Design the gear on a servo motor's shaft that drives the first stage of a robot joint.
- Mates with an 80-tooth spur gear, module 2, 20°, face 14 mm, at 102 mm centres. The pair's backlash is 0.12 mm, half of it from this gear.
- Shaft: 19 mm, with a 6 mm key and an M6 thread in its end. From the motor's flange face, its shoulder is at 5 mm and its end at 45 mm; the mating teeth lie from 30 to 44 mm.
- Housing bore round the gear: 56 mm, 56 mm deep from the flange face.
- Torque 3.2 N m steady, 9.5 N m at peak, reversing, at up to 2,600 rpm, in grease.
- Must come off the shaft for a motor change.
- 600 a year.

Centre distance and module leave one tooth count: 2 × 102 / 2 − 80 = 22. That is above the 17 below which teeth become undercut, and the 48 mm tip circle clears the 56 mm bore.

At peak the teeth carry 9.5 / 0.022 = 430 N, which is little. Wear from constant reversing matters more, so I use 16MnCr5, hobbed and case-hardened, with the bore ground afterwards. The face is 17 mm, 1.5 mm more than the mating gear on each side, so an axial error costs no contact.

A plain hub, 34 mm across, carries the gear back to the shaft's shoulder. It is smaller than the 39 mm root circle, so the hob runs out freely. The whole length is 40.5 mm, 0.5 mm more than the shaft has beyond its shoulder. A washer and end screw therefore pull on the gear and not on the shaft's end. The keyway runs right through for broaching.

CAD program (CadQuery, mm):

```python
"""Pinion. z runs from its toothed end, 45.5 mm from the motor's flange face, toward the motor."""

import math
import cadquery as cq

LEAD = 0.5  # lead-in chamfer of seats
SHAFT = 19
KEY = 6
MODULE = 2
PINION_TEETH = 22
BACKLASH = 0.12
PINION_FACE = 17
PINION_LONG = 40.5
PINION_HUB = 34
KEYWAY_TO = 12.3  # DIN 6885, 6 x 6 key on a 19 shaft


def polar(r, angle):
    return r * math.cos(math.radians(angle)), r * math.sin(math.radians(angle))


def gear_outline(teeth):
    """Involute spur teeth, 20 degrees, with a tooth on +x."""
    pitch_r = MODULE * teeth / 2
    base_r, root_r, tip_r = pitch_r * math.cos(math.radians(20)), pitch_r - 1.25 * MODULE, pitch_r + MODULE
    involute = lambda r: math.tan(a := math.acos(min(base_r / r, 1))) - a
    half = lambda r: math.degrees((math.pi * MODULE / 2 - BACKLASH / 2) / (2 * pitch_r) + involute(pitch_r) - involute(r))
    sketch = cq.Workplane("XY").moveTo(*polar(root_r, -half(root_r)))
    for k in range(teeth):
        mid, following = 360 * k / teeth, 360 * (k + 1) / teeth
        sketch = (
            sketch.lineTo(*polar(base_r, mid - half(base_r)))
            .threePointArc(polar(pitch_r, mid - half(pitch_r)), polar(tip_r, mid - half(tip_r)))
            .lineTo(*polar(tip_r, mid + half(tip_r)))
            .threePointArc(polar(pitch_r, mid + half(pitch_r)), polar(base_r, mid + half(base_r)))
            .lineTo(*polar(root_r, mid + half(root_r)))
        )
        if k < teeth - 1:
            sketch = sketch.lineTo(*polar(root_r, following - half(root_r)))
    return sketch.close()


keyway = cq.Workplane("XY").box(KEYWAY_TO, KEY, PINION_LONG, centered=(False, True, False))

result = (
    gear_outline(PINION_TEETH)
    .extrude(PINION_FACE)
    .union(cq.Workplane("XY", origin=(0, 0, PINION_FACE)).circle(PINION_HUB / 2).extrude(PINION_LONG - PINION_FACE))
    .faces(">Z")
    .workplane(origin=(0, 0, PINION_LONG))
    .cskHole(SHAFT, SHAFT + 2 * LEAD, 90)
    .cut(keyway)
)
```
